A linear motor's winding is a row of upright copper legs that must become one stiff, insulated blade before it is cast in epoxy. Design the sheet that covers one face of it; 800 are needed a year.

Heights are from the stage base, lengths from the blade's middle.

- Legs: the thickest are 3.2 mm deep across the blade. The finished blade is 4.2 mm thick, with equal cover on both faces.
- Winding: reaches 45.2 mm each way; the casting ends at 46 mm.
- End turns: they bend outwards below 13.55 mm and above 30.25 mm, and the sheet must lie flat between them.
- Magnets pass 0.85 mm from the finished face, so nothing may stand proud.

The winding works from a 340 V DC bus at up to 125 °C. In a lasting overload its hottest turn can reach 152 °C before the thermistor trips. A hand may push on the blade's lower edge with 100 N before the motor is fitted.

Cover and stiffness come from the same layer, so I choose woven E-glass pre-impregnated with class F epoxy, which is rated for 155 °C and so outlasts the 152 °C of an overload. Pressed hot on the legs, it bonds them into a slab and insulates them. Plain resin this thin would have no fibres to hold the legs together or keep its thickness.

The thickness follows from the blade: (4.2 − 3.2)/2 = 0.5 mm, which brings the sheet flush with the finished face.

It is 91 mm long. That covers the 90.4 mm winding with 0.3 mm over at each end, and leaves 0.5 mm of casting to seal the cut edge. It is 16 mm high, centred at 21.9 mm, so it stays on the straight part of the legs with 0.35 mm to spare above and below.

A steel-rule die cuts it from the roll, and the resin in the weave keeps the edge from fraying. A laser would char the epoxy, and char conducts. The corners have a 1 mm radius.

CAD program (FreeCAD, mm):

```python
"""Glass cloth. One face of the blade.

Drawn lying flat: x runs along the blade, y along its height, and z = 0 is the face on the legs.
The origin is the sheet's middle, which sits 21.9 mm above the stage base.
"""

import FreeCAD as App
import Part
from FreeCAD import Vector

BLADE_T = 4.2
WIRE_W = 0.4
FLAT_TURNS = 8
FLAT_T = FLAT_TURNS * WIRE_W
CLOTH_L, CLOTH_H, CLOTH_T, CLOTH_R = 91, 16, (BLADE_T - FLAT_T) / 2, 1

cloth = Part.makeBox(CLOTH_L, CLOTH_H, CLOTH_T, Vector(-CLOTH_L / 2, -CLOTH_H / 2, 0))
corners = [e for e in cloth.Edges if e.BoundBox.ZLength > CLOTH_T / 2]
cloth = cloth.makeFillet(CLOTH_R, corners)

result = cloth
Part.show(result)
```
